Two level steel wires, 6 mm thick, carry a drone's lidar cradle, and this piece fixes them to the shaft that rolls the cradle. Take the shaft's axis and its flange face as datum. The flange has a pilot 10 mm across and 2 mm long, and four M3 threads on an 18 mm square. The wires cross 17 mm above and below the axis, with their centres 7 mm in front of the flange face. A clamp cap in front of them is held by M4 screws 30 mm either side of the axis and has a window 25 × 40 mm for screw heads. A 5 mm stop pin must stand toward the joint, 22.5 mm to one side, and may take 47 N. In a hard landing the cradle pulls one wire forward and presses the other back, about 230 N each. One per aircraft, 40 a year.

The wires need a firm seat on both sides of the shaft, so the hub is a plate of aluminium 6061-T6, 72 mm wide, 48 mm high and 7 mm thick. It is milled, then faced and grooved.

With that thickness the front face falls exactly on the wires' centres. Each wire lies half in a groove here, with the cap over the other half, and 4 mm of metal remains behind it. The wide hub holds each wire over 72 mm.

The four flange screws sit between the wires: their heads, 5.5 mm across, end 2.2 mm short of the grooves and stand in the cap's window. The 10 mm bore centres the hub on the shaft's pilot, so the screws only clamp.

M4 threads for the cap go right through, 30 mm either side. The stop pin is pressed into a hole 4.98 mm across.

The model, in build123d:

```python
"""Roll hub. The origin lies on the shaft's axis, 7 mm behind the flange face; x points up and z back toward the joint."""

import math
from build123d import *

CLEAR = {3: 3.4, 4: 4.5}
LEAD_IN = 0.5
PIN_PRESS = 0.02
BOW_D = 6
BOW_Z = 17
HUB = (48, 72, 7)
CAP_SCREW_Y = 30
FLANGE_Z = -7
FLANGE_SQUARE = 18
FLANGE_PILOT = 10
JOINT_SCREW_R = 22.5
ROLL_PIN = 270
STOP_D = 5
BELOW = (Align.CENTER, Align.CENTER, Align.MAX)


def polar(r, angle):
    return r * math.cos(math.radians(angle)), r * math.sin(math.radians(angle))


def drill(d, depth):
    Cylinder(d / 2, depth, align=BELOW, mode=Mode.SUBTRACT)


def lead_in(d, size=LEAD_IN):
    Cone(d / 2, d / 2 + size, size, align=BELOW, mode=Mode.SUBTRACT)


def flange_seat(thick, pin_angle):
    """Pilot bore, screw holes and stop pin hole of a piece that a joint's shaft is screwed to."""
    with Locations((0, 0, FLANGE_Z)):
        drill(FLANGE_PILOT, thick)
        lead_in(FLANGE_PILOT)
        with GridLocations(FLANGE_SQUARE, FLANGE_SQUARE, 2, 2):
            drill(CLEAR[3], thick)
        with Locations(polar(JOINT_SCREW_R, pin_angle)):
            drill(STOP_D - PIN_PRESS, thick)


def bow_grooves():
    with Locations(*[Pos(s * BOW_Z, 0, FLANGE_Z - HUB[2]) * Rot(90, 0, 0) for s in (-1, 1)]):
        Cylinder(BOW_D / 2, HUB[1], mode=Mode.SUBTRACT)


with BuildPart() as part:
    with BuildSketch(Plane.XY.offset(FLANGE_Z)):
        RectangleRounded(HUB[0], HUB[1], 2)
        with GridLocations(0, 2 * CAP_SCREW_Y, 1, 2):
            Circle(2, mode=Mode.SUBTRACT)
    extrude(amount=-HUB[2])
    flange_seat(HUB[2], ROLL_PIN)
    bow_grooves()

result = part.part
```
